Each robot has two places where a flexible cable conduit, 52 mm in outside diameter, must be held down on a flat 6 mm steel plate. One is on the turret, the other at the elbow.

Both plates have two M6 threads, 82 mm apart, with the conduit running midway between them and lying on the plate. The conduit may be neither crushed nor left to rattle. It must come out for service without being threaded through anything.

As the arm moves, the conduit tugs with about 100 N in any direction. Its surface is soft plastic, so sharp edges are out. Spray and dust reach both places. Total: 600 a year.

An open strap over the conduit lets it lift out once two screws are undone. Under it, a slit rubber sleeve goes round the conduit, 52 mm inside, 59 mm outside and 40 mm long. The strap has a half-round crown of 29 mm inside radius, centred 29 mm above the plate. It therefore squeezes the sleeve by 1 mm, so that it grips without crushing, and holds it against the plate. In its sleeve the conduit lies 3 mm higher than it would bare, which a flexible conduit can follow.

A crown of 26 mm radius on the bare conduit would touch it without squeezing it. Lengthwise, almost nothing would then grip: such a strap misses nearly all of the 100 N in that direction, and the conduit can slide through. The squeeze takes 0.5 mm off the sleeve's 3.5 mm wall, which at a rubber modulus of about 4 MPa presses with 0.57 MPa. Even if the conduit and the strap give way by half of that, 0.29 MPa on the 2,450 mm² under the crown makes about 700 N. With a friction of 0.3, for wet rubber, that holds about 210 N, twice the tug.

Straight legs run down to two flat feet. The feet reach 50 mm from the middle, with 6.6 mm holes on the 82 mm spacing. This keeps the screw heads clear of the legs.

The strap is 30 mm wide, to spread the tug over the soft conduit. DC01 sheet of 2 mm is stiff enough for 100 N and soft enough to take the tight 2 mm bends at the feet.

At 600 a year a press tool isn't worth its price, so the strip is laser-cut and formed over a mandrel. Tumbling takes off the sharp edges, and zinc plating protects it from spray.

The model, in build123d:

```python
"""Conduit saddle. x counts from the end of one foot, so the conduit's middle lies at x = 50; z counts from the plate."""

import math
from collections import namedtuple
from build123d import *

STOCK = 3  # machining stock on castings
CUTTER_R = 10  # what the end mill leaves in corners
LEAD = 0.8  # lead-in chamfer of bores and spigots
BEVEL = 1
SADDLE_T = 2
SADDLE_W = 30
CONDUIT_D = 52
LINER_D = 58  # over the conduit's slit rubber sleeve, which is 59 before the strap squeezes it
Thread = namedtuple("Thread", "pitch clear head socket counterbore")  # ISO 4762, ISO 273 medium
METRIC = {3: Thread(0.5, 3.4, 5.5, 2.5, 6.5), 4: Thread(0.7, 4.5, 7, 3, 8), 5: Thread(0.8, 5.5, 8.5, 4, 10),
          6: Thread(1, 6.6, 10, 5, 11), 8: Thread(1.25, 9, 13, 6, 15), 10: Thread(1.5, 11, 16, 8, 18),
          12: Thread(1.75, 13.5, 18, 10, 20), 16: Thread(2, 17.5, 24, 14, 26), 20: Thread(2.5, 22, 30, 17, 33)}
CUT = Mode.SUBTRACT


def outline(points, at=Plane.XY):
    """A face with straight sides; a third number rounds that corner."""
    area = sum(a[0] * b[1] - b[0] * a[1] for a, b in zip(points, [*points[1:], points[0]]))
    face = Face(Wire.make_polygon([p[:2] for p in (points if area > 0 else points[::-1])]))
    for x, y, r in (p for p in points if len(p) > 2):
        face = face.fillet_2d(r, [face.vertices().sort_by_distance((x, y, 0))[0]])
    return at * face


def both_sides(half):
    """An outline that is symmetric about x = 0, from its right half."""
    return [*half, *((-p[0], *p[1:]) for p in half[::-1])]


def turned(profile, at=Plane.XY, mode=Mode.ADD):
    """Revolves a profile of (radius, height) about the plane's normal."""
    return revolve(at * outline(profile, Plane.XZ), Axis(at.origin, at.z_dir), mode=mode)


Seat = namedtuple("Seat", "at d rise cored fit", defaults=(0, False))  # a round face or a bore, from its floor up
Pad = namedtuple("Pad", "at w h rise", defaults=(STOCK,))  # a flat face
Rim = namedtuple("Rim", "at d side", defaults=(1,))  # the bevelled edge of a round face: its outer one, or with side -1 its inner one


def machine(features):
    tools = []
    for f in features:
        if isinstance(f, Pad):
            corners = both_sides([(f.w / 2, -f.h / 2, CUTTER_R), (f.w / 2, f.h / 2, CUTTER_R)])
            tools.append(extrude(outline(corners, f.at), f.rise + 1, dir=f.at.z_dir, mode=Mode.PRIVATE))
        elif isinstance(f, Rim):
            vee = [(-2 * BEVEL, BEVEL), (LEAD, -BEVEL - LEAD), (LEAD, BEVEL)]
            tools.append(turned([(f.d / 2 + f.side * out, z) for out, z in vee], f.at, Mode.PRIVATE))
        elif isinstance(f, Seat):
            r = f.d / 2
            wall = [(r, f.rise - LEAD), (r + LEAD, f.rise)] if f.fit else [(r, f.rise)]
            tools.append(turned([(0, 0), (r, 0), *wall, (0, f.rise)], f.at, Mode.PRIVATE))
        else:
            profile = [(0, 1)]
            for d, depth in ((f.head, f.sink), (f.tap, f.thread), (f.d, f.depth)):
                if d and -depth < profile[-1][1]:
                    profile += [(d / 2, profile[-1][1]), (d / 2, -depth)]
            hole = turned([*profile, (0, profile[-1][1])], mode=Mode.PRIVATE)
            tools += [f.at.location * Pos(*spot) * hole for spot in f.spots]
    if tools:
        add(tools, mode=CUT)


Bend = namedtuple("Bend", "a b angle radius")
Sheet = namedtuple("Sheet", "flat t bends holes bevel", defaults=((), (), 0))


def k_factor(r, t):
    return 0.38 if r <= t else 0.43 if r <= 3 * t else 0.5


def allowance(angle, r, t):
    return math.radians(abs(angle)) * (r + k_factor(r, t) * t)


def pierce(spots, m=None, d=None):
    with Locations(*spots):
        Circle((d or METRIC[m].clear) / 2, mode=CUT)


def strip(width, t, legs, bends):
    """A straight strip along x from its flat legs and the (angle, radius) of the bends between them."""
    x, lines = legs[0], []
    for leg, (angle, r) in zip(legs[1:], bends):
        zone = allowance(angle, r, t)
        lines = [Bend((x + zone / 2, width / 2), (x + zone / 2, -width / 2), angle, r), *lines]
        x += zone + leg
    return outline([(0, -width / 2, 3), (x, -width / 2, 3), (x, width / 2, 3), (0, width / 2, 3)]), lines, x


def saddle_half(d):
    return d / 2 + 24


def saddle_sheet(d, liner):
    """The feet and their holes go by the conduit, the crown and legs by its squeezed sleeve."""
    t, r = SADDLE_T, liner / 2
    foot = saddle_half(d) - r - 2 * t
    blank, bends, length = strip(SADDLE_W, t, [foot, r - 2 * t, r - 2 * t, foot], [(90, t), (-180, r), (90, t)])
    with BuildSketch() as flat:
        add(blank)
        pierce([(9, 0), (length - 9, 0)], 6)
    return Sheet(flat.face(), t, bends)


sheet = saddle_sheet(CONDUIT_D, LINER_D)

with BuildPart() as blank:
    extrude(sheet.flat, sheet.t, dir=(0, 0, 1))
    if sheet.bevel:
        chamfer(blank.faces().filter_by(Plane.XY).edges().filter_by(lambda edge: not edge.is_closed), sheet.bevel)
solid = blank.part.solid()
for a, b, angle, r in sheet.bends:
    line, zone = Vector(b) - Vector(a), allowance(angle, r, sheet.t)
    frame = Plane((Vector(a) + Vector(b)) / 2, x_dir=line, z_dir=(0, 0, 1))
    start = frame.origin - frame.y_dir * zone / 2
    edge = Face(Wire.make_polygon([start + line * i / 2 + (0, 0, z) for i, z in ((-1, 0), (1, 0), (1, sheet.t), (-1, sheet.t))]))
    parts = Compound(solid.cut(Solid.extrude(edge, frame.y_dir * zone)).solids()).solids()
    rest, leaf = sorted(parts, key=lambda s: s.distance_to(start))
    hinge = Axis(start + (0, 0, sheet.t + r if angle > 0 else -r), line * math.copysign(1, angle))
    leaf = leaf.translate(frame.y_dir * -zone).rotate(hinge, abs(angle))
    solid = rest.fuse(Solid.revolve(edge, abs(angle), hinge), leaf).solid()
with BuildPart() as piece:
    add(solid)
    machine(sheet.holes)

result = piece.part
```
